At the back of a robot cell's base, a crossbeam receives an outrigger in each end, a 60.3 mm square tube that reaches 203 mm into it and has to sit without play. The beam is 1,150 mm long, and its front is welded to the deck and four rails; its top lies flush with the deck, 140 mm above the floor. From the cell's centre line, an M16 foot stud comes up at ±555 mm and screws into the outrigger, with a lock nut under the beam, an M6 screw from the front locks it at ±400 mm, and a second foot stands under its tip at ±792 mm. In an emergency stop, one tip foot can press up with 1,900 N. Hands touch the open ends when the outriggers are fitted. Yearly need: 300.

A stock square tube that takes the outrigger directly saves a machined socket. The section of 69.85 mm with a 3.2 mm wall leaves 63.45 mm inside, so the outrigger slides in with 3.1 mm to spare. That play must go once it is in place. The 17.5 mm holes for the foot studs and the 6.6 mm holes for the lock screws therefore lie 1.6 mm off the tube's middle, and the studs' lock nuts and the lock screws draw the outrigger into the lower front corner, against two walls.

Where the tube leaves the deck, 375 mm from the centre line, the tip foot gives 1,900 × 0.417 = 790 N m. With a modulus of about 17,000 mm³ that is 47 MPa, which S235 takes easily.

The tube is sawn and drilled, and the outer and inner edges of both ends are ground back 0.5 mm for the hands. Breaking the outer edges alone would leave the inner ones sharp, and fingers meet them too when an outrigger is guided in. An M6 thread in the top at mid-length is closed by a screw.

The part in build123d (millimetres):

```python
"""Rear cross tube. The origin is its middle, on the cell's centre line and 105 mm above the floor; z runs along the tube, y points up, and the front is at -x."""

import math
from typing import NamedTuple
from build123d import *

PITCH = {3: 0.5, 4: 0.7, 5: 0.8, 6: 1, 8: 1.25, 10: 1.5, 12: 1.75, 16: 2, 20: 1.5}
CLEARANCE = {3: 3.4, 4: 4.5, 5: 5.5, 6: 6.6, 8: 9, 10: 11, 12: 13.5, 16: 17.5}
GROUND_BREAK = 0.5
REAR_TUBE = (69.85, 69.85, 3.2)
OUTRIGGER = (60.325, 60.325, 6.35)
TUBE_R = 8
REAR_SPAN = 1150
REAR_FOOT_Y = 555
LOCK_SCREW_Y = 400


class Bore(NamedTuple):
    """A drilled hole. depth is that of the full diameter; a blind one ends in the drill's point."""
    at: tuple
    along: tuple
    d: float
    depth: float
    tapped: bool = False
    blind: bool = False
    sink: float = 0  # countersink across
    reamed: bool = False

    core = property(lambda h: round(h.d - PITCH[h.d] + 0.01, 1) if h.tapped else h.d)
    drilled_depth = property(lambda h: h.depth + (3 * PITCH[h.d] if h.tapped and h.blind else 0))


def tan(a): return math.tan(math.radians(a))


def facing(at, way): return Plane(at, z_dir=way).location


def drill(bores):
    """Cuts holes; threads are plain, at the major diameter."""
    cutters = []
    for h in bores:
        mouth = [(h.sink + 2, -1), (h.d, (h.sink - h.d) / 2)] if h.sink else [(h.d, -1)]
        end = [(h.core, h.depth), (h.core, h.drilled_depth)] if h.tapped and h.blind else []
        tip = h.drilled_depth + (h.core / 2 / tan(59) if h.blind else 0)
        section = Face(Wire.make_polygon([(d / 2, 0, z) for d, z in [(0, -1), *mouth, (h.d, h.depth), *end, (0, tip)]]))
        cutters.append(Solid.revolve(section, 360, Axis.Z).moved(facing(h.at, h.along)))
    add(cutters, mode=Mode.SUBTRACT)


def make_box_tube(size, length, bores=()):
    """A hollow section along z, centred on its length."""
    wide, high, wall = size
    with BuildPart() as tube:
        with BuildSketch():
            RectangleRounded(wide, high, TUBE_R)
            RectangleRounded(wide - 2 * wall, high - 2 * wall, TUBE_R - wall, mode=Mode.SUBTRACT)
        extrude(amount=length / 2, both=True)
        if bores:
            drill(bores)
    return tube.part


def rear_tube_holes():
    half, depth = REAR_TUBE[0] / 2, REAR_TUBE[2] + 1
    low = REAR_TUBE[2] + OUTRIGGER[0] / 2 - half  # the outrigger is drawn into the lower front corner
    return (*(Bore((low, -half, side * REAR_FOOT_Y), (0, 1, 0), CLEARANCE[16], depth) for side in (-1, 1)),
            *(Bore((-half, low, side * LOCK_SCREW_Y), (1, 0, 0), CLEARANCE[6], depth) for side in (-1, 1)),
            Bore((-15, half, 0), (0, -1, 0), 6, depth, tapped=True))  # its screw only blanks it


with BuildPart() as tube:
    add(make_box_tube(REAR_TUBE, REAR_SPAN, rear_tube_holes()))
    chamfer([e for end in tube.faces().filter_by(Plane.XY) for e in end.edges()], GROUND_BREAK)  # outside and inside, as hands meet both

result = tube.part
```
